Holding brake of a servo motor, the piece that turns with the shaft: when power fails, 100 N clamps it between two flat steel plates, and it must then hold at least 0.64 N m with a good margin.

It rides on a steel hub with six splines, 13 mm at the root, 16 mm at the tip and 3.5 mm wide, and must slide freely along it. With the brake open the plates stand 3.2 mm apart and the disc has to turn free between them, with 0.2 mm of play in all; more would weaken the magnet's pull. One plate has a 17 mm bore, the other is a ring from 20 to 40 mm. Three fixed spacers around the disc leave a radius of 19.6 mm.

The brake runs dry and holds at standstill; it stops a turning motor only in an emergency. Make 20,000 a year.

With the force given, torque comes from friction and radius. A fibre-filled phenolic lining gives a friction of about 0.35 dry and is strong enough to be the whole disc, with no steel core.

The disc is 38.4 mm across, 0.4 mm inside the spacers. Both faces are relieved by 0.3 mm within 32 mm, so only the outer ring rubs, at a mean radius of 17.6 mm. It holds 2 x 0.35 x 100 x 0.0176 = 1.23 N m, nearly twice what is asked. Contact over the whole face would bring the radius, and the torque, down.

It is hot-pressed with 1° of draft at the rim, then faced to 3.0 mm, as this thickness sets the play. The splines are broached with 0.04 mm of clearance all round, so the disc slides. They bear with about 13 MPa at full torque. That clearance also lets the held shaft turn by about 0.6°.

The model, in build123d:

```python
"""Friction disc."""

from build123d import *

DRAFT = 1
LINING_T = 3
LINING_D, LINING_ID, LINING_RELIEF = 38.4, 32, 0.3  # it bears on its outer ring only
SPLINES, SPLINE_MINOR, SPLINE_MAJOR, SPLINE_W, SPLINE_PLAY, SPLINE_R = 6, 13, 16, 3.5, 0.04, 0.3  # ISO 14, 6 x 13 x 16


def spline_outline(play=0, z=0):
    with BuildSketch(Plane.XY.offset(z)) as sketch:
        with PolarLocations(0, SPLINES // 2, 0, 180):
            Rectangle(2 * SPLINE_MAJOR, SPLINE_W + 2 * play)
        Circle(SPLINE_MAJOR / 2 + play, mode=Mode.INTERSECT)
        Circle(SPLINE_MINOR / 2 + play)
        fillet(sketch.vertices(), SPLINE_R)
    return sketch.sketch


facing = 0
broaching = 0

middle = Plane.XY.offset(LINING_T / 2)
with BuildPart() as disc:
    with BuildSketch(middle):
        Circle(LINING_D / 2)
    extrude(amount=LINING_T / 2 + facing, both=True, taper=DRAFT)
    with BuildSketch(Plane.XY.offset(LINING_T - LINING_RELIEF)):
        Circle(LINING_ID / 2 - LINING_RELIEF)
    relief = extrude(amount=LINING_T / 2, taper=-45, mode=Mode.SUBTRACT)
    mirror(relief, middle, mode=Mode.SUBTRACT)
    extrude(spline_outline(SPLINE_PLAY - broaching), amount=LINING_T, mode=Mode.SUBTRACT)

result = disc.part
```
